Design the inner ring of a separable wheel bearing: 19 mm wide, it sits on a 40 mm g6 spindle (bore limits 0/-0.012 mm) with its back face against a shoulder of 1 mm corner radius. Take the front face as datum: 22 rollers, tapering 1.55 degrees a side, have axes that meet the bearing's axis 112.7 mm in front of it at 12.62 degrees, and their ends lie 116.6 and 130.4 mm from that point, with 0.7 mm corners and a large end ground to R110; the cage round them has a 49 mm opening just in front of the datum and is 60 mm across inside at the large ends. The ring must guide the large ends and keep the caged rollers from sliding off, under up to 12.5 kN a roller (from a radial load of 65.5 kN, with half the rollers carrying) and 3 kN applied thrust, in grease at up to 120 °C, for 500,000 bearings a year.

To roll without scrubbing, the raceway must aim at the point where the roller axes meet, which makes its half angle 12.62 - 1.55 = 11.07 degrees. The ring is 100Cr6, forged, turned, hardened, ground and honed; the ribs make undercuts, so they are turned.

The taper drives the rollers towards their large ends. A 54.7 mm rib stops them, with its face at 89.5 degrees to the raceway, so the R110 ends touch 0.46 mm from the face's foot and not on an edge. The corner below is undercut 0.35 mm with R0.3 roots, where both grinding wheels run out.

The small rib is 47 mm across. The circle inside the rollers' small ends is 45.03 mm, so the set cannot slide off, and the rib still clears the cage's opening by 1 mm a side. A 0.2 mm groove beside it gives the wheel room and leaves a 2.18 mm wall.

The bore's 1.5 mm back corner clears the spindle's fillet.

CAD program (CadQuery, mm):

```python
"""Cone."""

from math import cos, radians, sin, tan
import cadquery as cq

BORE = 40
CONE_WIDTH = 19
CUP_THROAT, CUP_ANGLE = 56.897, 14 + 10 / 60  # the standard's raceway, which takes any maker's cone
APEX = CUP_THROAT / 2 / tan(radians(CUP_ANGLE))
ROLLER_TAPER = 1.55  # a side
ROLLER_ANGLE = CUP_ANGLE - ROLLER_TAPER
CONE_ANGLE = CUP_ANGLE - 2 * ROLLER_TAPER
EDGE = 0.3  # radius of the ribs' other edges
ROLLER_END = 130.4
ROLLER_CORNER = 0.7
END_RADIUS = 110  # the large end is a sphere of 84% of its distance from the apex, which leaves an oil wedge all round
SMALL_RIB_D = 47
SMALL_RIB_WIDTH = 1.2
LARGE_RIB_D = 54.7
RIB_FOOT_D, RIB_EDGE = 52.1, 0.15  # where the large rib's face begins, and the radius at its tip
RIB_ANGLE = CONE_ANGLE + 0.5  # the rollers' ends touch that face at mid height
RELIEF_R, RELIEF_DEPTH = 0.5, 0.2  # groove at the small rib
UNDERCUT_R, UNDERCUT_DEPTH, UNDERCUT_RAMP = 0.3, 0.35, 50  # in the large rib's corner, where both wheels run out
BORE_FRONT_CORNER = 1
BORE_BACK_CORNER = 1.5  # clears a spindle fillet of R1


def on_ray(angle, distance):
    """(r, z) on a ray from the apex, at a distance along it."""
    return distance * sin(radians(angle)), distance * cos(radians(angle)) - APEX


def at_height(angle, z):
    """(r, z) on a ray from the apex, at a height."""
    return (APEX + z) * tan(radians(angle)), z


def on_rib(diameter):
    """(r, z) on the large rib's face, which is tangent to the rollers' end spheres."""
    r, z = on_ray(ROLLER_ANGLE, ROLLER_END - END_RADIUS)
    return diameter / 2, z + END_RADIUS / cos(radians(RIB_ANGLE)) - (diameter / 2 - r) * tan(radians(RIB_ANGLE))


def corners(*points):
    """Selector of a sketch's corners at these points."""
    first, *others = [cq.selectors.NearestToPointSelector((*p, 0)) for p in points]
    return sum(others, first)


RELIEF = (at_height(CONE_ANGLE, SMALL_RIB_WIDTH + RELIEF_R)[0] - RELIEF_DEPTH + RELIEF_R, SMALL_RIB_WIDTH + RELIEF_R)
RACEWAY = [at_height(CONE_ANGLE, RELIEF[1]), on_ray(CONE_ANGLE, ROLLER_END - ROLLER_CORNER)]  # it carries the rollers' whole flank
UNDERCUT_Z = on_rib(RIB_FOOT_D)[1] + UNDERCUT_DEPTH
UNDERCUT = [(RACEWAY[1][0] - (UNDERCUT_Z - RACEWAY[1][1]) * tan(radians(UNDERCUT_RAMP)), UNDERCUT_Z), (RIB_FOOT_D / 2, UNDERCUT_Z)]

front, back = (BORE / 2, 0), (BORE / 2, CONE_WIDTH)
small_rib = [(SMALL_RIB_D / 2, 0), (SMALL_RIB_D / 2, SMALL_RIB_WIDTH)]
large_rib = [on_rib(RIB_FOOT_D), on_rib(LARGE_RIB_D), (LARGE_RIB_D / 2, CONE_WIDTH)]
section = (
    cq.Sketch()
    .polygon([front, *small_rib, (RELIEF[0], SMALL_RIB_WIDTH), *RACEWAY, *UNDERCUT, *large_rib, back, front])
    .vertices(corners(front)).fillet(BORE_FRONT_CORNER).reset()
    .vertices(corners(back)).fillet(BORE_BACK_CORNER).reset()
    .vertices(corners(*small_rib, large_rib[2])).fillet(EDGE).reset()
    .vertices(corners(large_rib[1])).fillet(RIB_EDGE).reset()
    .vertices(corners(*UNDERCUT)).fillet(UNDERCUT_R).reset()
    .push([RELIEF]).circle(RELIEF_R, mode="s").reset()
)
cone = cq.Workplane("XZ").placeSketch(section).revolve(360, (0, 0, 0), (0, 1, 0))

result = cone
```
